- Joins a camera head to the top of a hollow mast.
- Datums: the inner face of the mast's front wall, the mast's middle plane, and its top edge.
- Mast: a channel open at the rear, 54 mm clear inside, with inside corners up to R5. Its side walls have M3 screws, 7 mm behind the front wall and 8.5 and 16 mm below the top; they reach about 7 mm into the neck.
- Head: stands on the mast's top edge. Its floor has two M4 threads, 6 mm deep, 23 mm apart and 9.5 mm behind the front wall.
- Cable: 3.8 mm, with a plug at its end that is already inside the head. It leaves the head through a 13 mm hole on the middle plane, centred 11.5 mm behind the front wall, and goes on down the mast.
- Load: a 50 N shove, 48 mm above the mast's top.
- 500 a year.

This is a solid block with holes from three directions, so I mill it from aluminium and tap its sides in a jig. It is 53.6 mm wide, which slides into the 54 mm channel, and 21 mm high. Its two front corners are rounded to R5, so that it lies flat on the mast's wall whatever the channel's own corners are.

The plug can't be threaded through a hole, so the cable gets an open slot: 11 mm wide and 12.5 mm deep from the front. The cable is laid in sideways, and the mast's wall then closes the slot.

The head's two M4 screws come from below, in counterbores 8 mm wide and 7 mm deep. The block is 15 mm from front to back, which leaves 1.5 mm of wall behind those counterbores. The side threads are M3, 8 mm deep, and their drillings end 1 mm short of them. A shallow notch, 20 mm wide, crosses the underside.

CAD program (CadQuery, mm):

```python
"""Neck. Its underside lies at z = 0, 21 below the mast's top edge, and its front face at y = 7.5, on the inner face of the mast's front wall; x = 0 is the middle plane."""

import math
import cadquery as cq

DECK_TOP = 288
BUTTON_D = 19
OUTLET_D = 16
MAST_W = 60
MAST_T = 3
MAST_Y = 129
MAST_TOP = 551
MAST_INSIDE = MAST_W - 2 * MAST_T - 0.4
MAST_ROOT = 5  # the mast's inside corners are round, to this radius at most, and the neck clears them
SIDE_SCREW_Y = 10  # from the outer face of the mast's front wall, clear of the round corners
NECK_SCREWS = (247, 254.5)
NECK_H, NECK_D, NECK_THREAD, NECK_DRILL = 21, 15, 8, 9.5
NECK_NOTCH = (20, 2.5)
NECK_BOLT_X, NECK_BOLT_Y, NECK_SINK = 11.5, 116.5, (8, 7)
NECK_SLOT = (11, 12.5)
NECK_SLOT_CORNER = 3
CLEAR = {3: 3.4, 4: 4.5, 5: 5.5, 6: 6.6, 8: 9}
PITCH = {3: 0.5, 4: 0.7, 5: 0.8, 6: 1, 8: 1.25, OUTLET_D: 1.5, BUTTON_D: 1}
ON_BASE = (True, True, False)


def tan(degrees):
    return math.tan(math.radians(degrees))


def turned(*outline):
    """A half section (radius, z), revolved about z."""
    return cq.Workplane("XZ").polyline(outline).close().revolve(360, (0, 0), (0, 1))


def blind_thread(thread, length, drilled):
    """A tapped hole down from z = 0, and the core hole beyond it with the drill's point."""
    core = (thread - PITCH[thread]) / 2
    return turned((0, 0), (thread / 2, 0), (thread / 2, -length), (core, -length), (core, -drilled), (0, -drilled - core * tan(31)))


NECK_Y, NECK_Z = MAST_Y - MAST_T - NECK_D / 2, MAST_TOP - NECK_H
NECK_THREADS = [(MAST_Y - SIDE_SCREW_Y - NECK_Y, DECK_TOP + z - NECK_Z) for z in NECK_SCREWS]  # y and z

hole = blind_thread(3, NECK_THREAD, NECK_DRILL)
slot = (
    cq.Workplane("XY", origin=(0, NECK_D / 2, 0))
    .box(NECK_SLOT[0], 2 * NECK_SLOT[1], NECK_H, centered=ON_BASE)
    .edges("|Z")
    .fillet(NECK_SLOT_CORNER)
)
notch = cq.Workplane("XY").box(NECK_NOTCH[0], NECK_D, NECK_NOTCH[1], centered=ON_BASE)
underside = cq.Workplane(cq.Plane(origin=(0, NECK_BOLT_Y - NECK_Y, 0), xDir=(1, 0, 0), normal=(0, 0, -1)))

neck = (
    cq.Workplane("XY")
    .box(MAST_INSIDE, NECK_D, NECK_H, centered=ON_BASE)
    .edges("|Z and >Y")
    .fillet(MAST_ROOT)  # so that it lies flat on the web
    .cut(slot)  # the mast's web closes it
    .cut(notch)
    .copyWorkplane(underside)
    .pushPoints([(-NECK_BOLT_X, 0), (NECK_BOLT_X, 0)])
    .cboreHole(CLEAR[4], NECK_SINK[0], NECK_SINK[1])
)
for y, z in NECK_THREADS:
    for side in (-1, 1):
        neck = neck.cut(hole.rotate((0, 0, 0), (0, 1, 0), side * 90).translate((side * MAST_INSIDE / 2, y, z)))

result = neck
```
